This is an inboard wing rib for an unmanned aircraft, one in each wing, 80 a year. It holds the 0.5 mm skin to shape and passes the air load of its bay, about 80 N at 2.5 g, into the spars.

Positions are from the leading edge and above the chord line. The chord is 465 mm here, the section 16% thick with 3% camber, and it shrinks by about 1 mm of chord per 11 mm of span. The main spar, a 45 mm tube, passes at 140 mm and 10 up; the rear spar, 23 mm, at 334 mm and 10 up. A loom 80 mm wide and 10 high, with heavy lift cables in it, crosses at 226 mm and 12 up, and must not chafe. Five 8 x 8 mm angle stringers run under the upper skin at 22, 36, 47, 58 and 70% of the chord.

Everything is bonded. We have a laser and a brake but no press dies, and would rather not stock left and right ribs.

I cut the rib from 0.5 mm 5052-H32 and bend its edge up into 12 mm lands, which give the skin a wide glue face. One long flange on a curved edge would need a die. So the edge is divided into short straight lands with 2 mm slits between them, and each is a plain bend for the brake.

The wing tapers, but over 12 mm of span the skin's height changes by only about 0.2 mm. I size the lands for the lower side, and glue takes up the rest. The rib then fits either way round, in either wing.

The spar holes are 45.2 and 23.2 mm, leaving 0.1 mm a side for glue. The loom gets a slot 92 x 22 mm with 8 mm corners, large enough to take rubber edging and still clear the cables. Five notches, each 11.2 mm wide, let the stringers run through unbroken. A 34 mm wide window ahead of the main spar saves weight.

CAD program (CadQuery, mm):

```python
"""Wing rib E. x runs aft, with the leading edge at 496; y is the height above the chord line."""

import math
import cadquery as cq

SIDES = (1, -1)  # upper, lower
BOND = 0.2
NUT_BOND = 0.15
ROOT, TIP = 295, 2950
ROOT_EDGE, TIP_EDGE = 480, 555
ROOT_CHORD, TIP_CHORD = 520, 270
THICK, CAMBER = 0.16, 0.03
SKIN, EDGE = 0.5, 1.2
LAND, LAND_R, LAND_SLIT, LAND_STEP = 12, 0.6, 2, 0.06  # flanges of ribs and webs: width, inner radius, slits and their step by the root of the chord
SPAR, REAR_SPAR = (636, 10), (830, 10)
STRINGER = (8, 0.8)
STRINGER_CHORDS = (0.22, 0.36, 0.47, 0.58, 0.7)
MAIN_SPAR_D = 45
REAR_SLEEVE_D = 23
RIB_E = 875
LOOM_Y = 722
LOOM_Z = 12
LOOM_SLOT = (92, 22, 8)  # in the ribs that the lift cables pass

UP = cq.Vector(0, 0, 1)


def window(x, y, w, h, r):
    return cq.Workplane("XY").center(x, y).rect(w, h).extrude(SKIN).edges("|Z").fillet(r)


def station(s):
    """Leading edge and chord at span s."""
    t = (s - ROOT) / (TIP - ROOT)
    return ROOT_EDGE + t * (TIP_EDGE - ROOT_EDGE), ROOT_CHORD + t * (TIP_CHORD - ROOT_CHORD)


def naca(u, side):
    """Height of a NACA four-digit section, by chord."""
    half = 5 * THICK * (0.2969 * math.sqrt(u) - 0.126 * u - 0.3516 * u ** 2 + 0.2843 * u ** 3 - 0.1036 * u ** 4)
    return CAMBER * (1 - ((u - 0.4) / (0.4 if u < 0.4 else 0.6)) ** 2) + side * half


def height(s, y, side, inset=0.0):
    edge, chord = station(s)
    u = (y - edge) / chord
    slope = (naca(u + 1e-4, side) - naca(u, side)) / 1e-4
    return chord * naca(u, side) + side * (EDGE / 2 * u - inset * math.hypot(1, slope))


def under_skin(s, u):
    """A glue line under the wing's upper skin, at span s and share u of the chord."""
    edge, chord = station(s)
    y = edge + u * chord
    return y, height(s, y, 1, SKIN + NUT_BOND)


def land(a, b):
    """A land bent up from the web, along the bend from a to b."""
    bend = LAND_R + SKIN
    return (
        cq.Workplane(cq.Plane(origin=a, xDir=UP.cross(b - a), normal=b - a))
        .moveTo(-1.2, 0)
        .lineTo(0, 0)
        .tangentArcPoint((bend, bend), relative=False)
        .lineTo(bend, LAND)
        .lineTo(LAND_R, LAND)
        .lineTo(LAND_R, bend)
        .tangentArcPoint((0, SKIN), relative=False)
        .lineTo(-1.2, SKIN)
        .close()
        .extrude((b - a).Length)
    )


def rib_blank(s, stringers):
    """The outline of a sheet rib's web, the bends of the short lands under each face of the skin, and the place of each stringer's notch."""
    edge, chord = station(s + LAND)
    notches, half = [under_skin(s + LAND / 2, u) for u in stringers], STRINGER[0] / 2 + 1.6
    bends, corners = [], []
    for side in SIDES:
        def skin(y):  # a wing rib fits either way round
            return side * min(side * height(x, y, side, SKIN + 0.12) for x in (s, s + LAND))

        stops = [edge + 0.05 * chord, *(y + k * half for y, _ in notches for k in (-1, 1) if side > 0), edge + 0.85 * chord]
        row = []
        for pair in zip(stops[::2], stops[1::2]):
            first, last = (math.sqrt((y - edge) / chord) for y in pair)
            count = math.ceil((last - first) / LAND_STEP)
            ys = [edge + chord * (first + (last - first) * k / count) ** 2 for k in range(count + 1)]
            for y0, y1 in zip(ys, ys[1:]):
                a, b = [cq.Vector(y, skin(y), 0) for y in (y0 + LAND_SLIT / 2, y1 - LAND_SLIT / 2)][::side]
                inward = (b - a).cross(UP).normalized()
                row.append((a + inward * (LAND_R + SKIN), b + inward * (LAND_R + SKIN), inward))
        for a, b, inward in row[::side]:
            bends.append((a, b))
            corners += [a + inward * SKIN, b + inward * SKIN]
    return corners, bends, notches, half


def lighten(s, y0, y1, rim=8):
    top = min(height(s, y, 1) for y in (y0, y1)) - rim
    low = max(height(s, y, -1) for y in (y0, y1)) + rim
    return window((y0 + y1) / 2, round((top + low) / 2), y1 - y0, round(top - low), min(8, round(top - low) / 2 - 1))


def make_wing_rib_e():
    corners, bends, notches, half = rib_blank(RIB_E, STRINGER_CHORDS)
    rib = cq.Workplane("XY").polyline([(p.x, p.y) for p in corners[::-1]]).close().extrude(SKIN)
    for y, z in notches:
        rib = rib.cut(window(y, z, 2 * half, 2 * STRINGER[0] + 2, 0.5))
    for place, d in ((SPAR, MAIN_SPAR_D), (REAR_SPAR, REAR_SLEEVE_D)):
        rib = rib.cut(cq.Workplane("XY").center(*place).circle((d + BOND) / 2).extrude(SKIN))
    rib = rib.cut(lighten(RIB_E, 550, 584))
    rib = rib.cut(window(LOOM_Y, LOOM_Z, *LOOM_SLOT))
    for a, b in bends:
        rib = rib.union(land(a, b))
    return rib


result = make_wing_rib_e()
```
